- Plain bearing between a pool cleaner's wheel and its fixed stub axle. Water and sand get in, and nobody greases it.
- Datum: the frame face from which the stub stands out.
- Stub: 24 mm across at its root, tapering by 0.6° a side, 30 mm long. Two keys at its root, 3 mm wide and 6 mm high, reach to 13.8 mm radius. A 4.2 mm screw enters its end.
- Wheel bore: 29.6 mm at the root, opening by 0.6° a side; the hub ends at 29.7 mm and must be kept on.
- Up to 350 N across, 27.5 rpm.
- The side cover's two clips face each other, inner faces 21.2 mm off the axis, and need an edge to catch behind at 30 mm.
- 120,000 a year.

Wear belongs in a cheap piece that one screw releases, so the bush stands still on the stub and the wheel turns on it. A slot across its inner end takes both keys.

HDPE runs on wet plastic without grease and does not swell. The load is light: 350 N over 29.3 × 29.4 mm is 0.4 MPa, at 0.04 m/s. The wall is 2.5 to 3.1 mm, and the wheel has 0.3 mm of play on the diameter, room for fine sand to wash through. The outside follows the wheel's taper, and the bore follows the stub's.

A closed end, 2.5 mm thick, rests on the stub and takes the screw. It widens into a 44 mm flange that does two jobs: it keeps the wheel on with 0.3 mm to spare, and its edge reaches 0.8 mm behind the cover's clips. The flange's outer side is a 30° cone, which spreads the clips as the cover is pushed on.

The model, in build123d:

```python
"""Wheel bush."""

import math
from build123d import *

DRAFT = 1  # degrees, where a call gives no other; no wall of this bush uses it
FINE_DRAFT = 0.6  # degrees, on the bush's outside, bore and key slot
WALL = 2.5


def slope(degrees):
    return math.tan(math.radians(degrees))


def oblong(x0, x1, y0, y1, r=0):
    return [(x0, y0, r), (x1, y0, r), (x1, y1, r), (x0, y1, r)]


def figure(corners, grow=0.0):
    """The face inside corners (x, y, radius), grown outward all round."""
    points = [Vector(x, y) for x, y, _ in corners]
    hand = math.copysign(1, sum(a.cross(b).Z for a, b in zip(points, points[1:] + points[:1])))
    ends = []
    for k, (point, (_, _, r)) in enumerate(zip(points, corners)):
        come, go = (point - points[k - 1]).normalized(), (points[(k + 1) % len(points)] - point).normalized()
        turn = math.atan2(come.cross(go).Z, come.dot(go))
        outward = Vector(come.Y + go.Y, -come.X - go.X).normalized() * hand
        point = point + outward * (grow / math.cos(turn / 2))
        r = max(r + grow * hand * math.copysign(1, turn), 0.3) if r else 0
        reach = r * abs(math.tan(turn / 2))
        ends.append((point - come * reach, point + (go - come).normalized() * (r / math.cos(turn / 2) - r), point + go * reach, r, go))
    edges = []
    for (a, middle, b, r, go), following in zip(ends, ends[1:] + ends[:1]):
        assert (following[0] - b).dot(go) > 0, f"two corner radii run into each other at {b}"
        edges += [*([Edge.make_three_point_arc(a, middle, b)] if r else []), Edge.make_line(b, following[0])]
    face = Face(Wire(edges))
    return face if face.normal_at().Z > 0 else -face


def prism(corners, start, end, draft=DRAFT, grow=0.0, on=Plane.XY):
    """An outline drawn at the level start and extruded to end. It narrows on the way; a negative draft widens it."""
    if not draft:
        return Solid.extrude(on.offset(start) * figure(corners, grow), on.z_dir * (end - start))
    less = abs(end - start) * slope(draft)
    return Solid.make_loft([(on.offset(z) * figure(corners, g)).outer_wire() for z, g in ((start, grow), (end, grow - less))], ruled=True)


def peg(x, y, d, start, end, draft=DRAFT, on=Plane.XY):
    """A round boss, or the core pin of a hole: d at the level start, narrowing toward end."""
    base = Plane(on.from_local_coords((x, y, start)), on.x_dir, on.z_dir * math.copysign(1, end - start))
    length = abs(end - start)
    return Solid.make_cone(d / 2, d / 2 - length * slope(draft), length, base) if draft else Solid.make_cylinder(d / 2, length, base)


def clearance(x, y, start, end, screw, on=Plane.XY):
    return peg(x, y, screw + 0.4, start, end, 0, on)


LARGE = 4.2
HUB_CLIP_R = 22
STUB_D = 24
STUB_L = 30
HUB_BORE = 29.6

with BuildPart() as bush:
    add([peg(0, 0, HUB_BORE - 0.3, 0.2, STUB_L, -FINE_DRAFT), peg(0, 0, 2 * HUB_CLIP_R, STUB_L, STUB_L + WALL, 30)])  # the cone leads the cover's clips on
    chamfer(bush.faces().sort_by(Axis.Z)[0].edges(), 0.6)
    add([peg(0, 0, STUB_D + 0.3, 0, STUB_L, FINE_DRAFT), prism(oblong(-20, 20, -1.65, 1.65), 0, 6.5, FINE_DRAFT),
         clearance(0, 0, STUB_L, STUB_L + WALL, LARGE)], mode=Mode.SUBTRACT)

result = bush.part
```
